We need the part that joins a motor's spinning shell to its shaft and draws cooling air through the windings. It turns at 8,650 rpm either way and passes 1.9 N m. Heights are from the motor's rear face.

- Shaft: 7.995 mm, its end at 1, with two opposite flats 3.3 from the axis, centred at 4.3.
- Shell: steel tube, 50 outside, 46.5 bore, starting at 8.5.
- Magnets: fourteen, 8 wide, glued in the shell from 13 upward, inner faces at radius 20.75. Space their rear ends evenly. They are set outward into place from the open bore.
- Fixed coil heads: down to 9.4, between radii 11.4 and 19.1.
- Wave washer: 14 outside, seated at 8.2. Above it a 16 mm disc, underside at 8.8, must meet this part after 0.3 of travel.

The bay is 56 mm across. Yearly need: 1,500.

It must be non-magnetic next to the magnets and light at the rim, so I choose 6061-T6, turned from bar, milled and anodised.

The 23 mm hub has a 7.97 mm bore, 0.025 mm tight on the shaft, and a floor that stops the shaft at 1. A 5 mm hole in the floor lets it be driven out. Two M4 set screws bear on the flats. The hub's face is at 8.5, with a recess 14.4 mm wide and 0.3 deep for the washer, so the 16 mm disc lands on the rim outside it.

Eight notches, 8 mm wide and 6.5 deep, cut through the 4.5 mm floor into the hollow. They fan the air outward and give a key access to the set screws. The spokes between them are 3.1 mm wide at the narrowest.

The spigot is 46.58 mm, 0.08 tight in the shell. Its end has fourteen seats 8.2 mm wide, 2 deep, which leave fingers pointed toward the axis to guide the magnets outward.

The part in CadQuery (millimetres):

```python
"""Rear cap. Hub, eight spokes and the can's spigot; the notches break into its hollow and fan the coils."""

import math
import cadquery as cq

BODY_D = 50
REAR_L = 8.5
EDGE, SEAM = 0.2, 0.1  # broken edges; those where the can meets the rear cap
LEAD_IN, SPIGOT_LEAD = 0.3, 0.5  # chamfers of bores and of spigots
PRESS = 0.08  # the rear cap's spigot in the can, on diameter
M4 = 4
CORE_Z = 13
CAN_BORE = 46.5
POLES = 14
MAGNET_W = 8
SEAT_W = MAGNET_W + 0.2
FINGER_H = 2
RING_BORE = 42.5
SPIGOT_D = CAN_BORE + PRESS
NOTCHES, NOTCH_W, NOTCH_H = 8, 8, 6.5
NOTCH_END, HUB_D, SPOKE_T, HUB_BORE = 10.5, 23, 4.5, 7.97
HUB_FLOOR, KNOCK_OUT = 1, 5  # the bore's floor stops the shaft, and has a hole for driving it out
RECESS_D, RECESS_H = 14.4, 0.3  # for the wave washer
GRUB_Z = 4.3
WAVE_Z = REAR_L - RECESS_H


def seat_flank(reach):
    """One side of a magnet's seat: a lead-in, begun so far inside the bore, then straight out past the can's wall."""
    mouth = math.sqrt(RING_BORE ** 2 - SEAT_W ** 2) / 2 + LEAD_IN
    return [(mouth - reach, SEAT_W / 2 + reach), (mouth, SEAT_W / 2), (BODY_D / 2, SEAT_W / 2)]


def cut_magnet_seats(body, floor):
    """Fourteen seats across a spigot's end, which leave a pointed finger between each two magnets."""
    flank = seat_flank(2 * LEAD_IN)
    outline = [(x, -y) for x, y in flank] + flank[::-1]
    seat = cq.Workplane("XY", origin=(0, 0, floor)).polyline(outline).close().extrude(FINGER_H)
    for i in range(POLES):
        body = body.cut(seat.rotate((0, 0, 0), (0, 0, 1), i * 360 / POLES))
    return body


rim, spigot, ring, hub, bore = (d / 2 for d in (BODY_D, SPIGOT_D, RING_BORE, HUB_D, HUB_BORE))
top, recess, knock_out = CORE_Z + FINGER_H, RECESS_D / 2, KNOCK_OUT / 2

half = [
    (knock_out + LEAD_IN, 0),
    (rim - EDGE, 0), (rim, EDGE),
    (rim, REAR_L - SEAM), (rim - SEAM, REAR_L),
    (spigot, REAR_L),
    (spigot, top - SPIGOT_LEAD), (spigot - SPIGOT_LEAD, top),
    (ring, top), (ring, SPOKE_T),
    (hub, SPOKE_T), (hub, REAR_L),
    (recess, REAR_L), (recess, WAVE_Z),
    (bore + LEAD_IN, WAVE_Z), (bore, WAVE_Z - LEAD_IN),
    (bore, HUB_FLOOR), (knock_out, HUB_FLOOR),
    (knock_out, LEAD_IN),
]
cap = cq.Workplane("XZ").polyline(half).close().revolve(360, (0, 0, 0), (0, 1, 0))

notches = (
    cq.Workplane("XY")
    .polarArray(rim, 0, 360, NOTCHES)
    .slot2D(2 * (rim - NOTCH_END), NOTCH_W)
    .extrude(NOTCH_H)
)
cap = cap.cut(notches)
cap = cut_magnet_seats(cap, CORE_Z)

# set screws, reached through two notches
grubs = cq.Workplane("YZ", origin=(0, 0, GRUB_Z)).circle(M4 / 2).extrude(HUB_D / 2, both=True)
cap = cap.cut(grubs)

result = cap
```
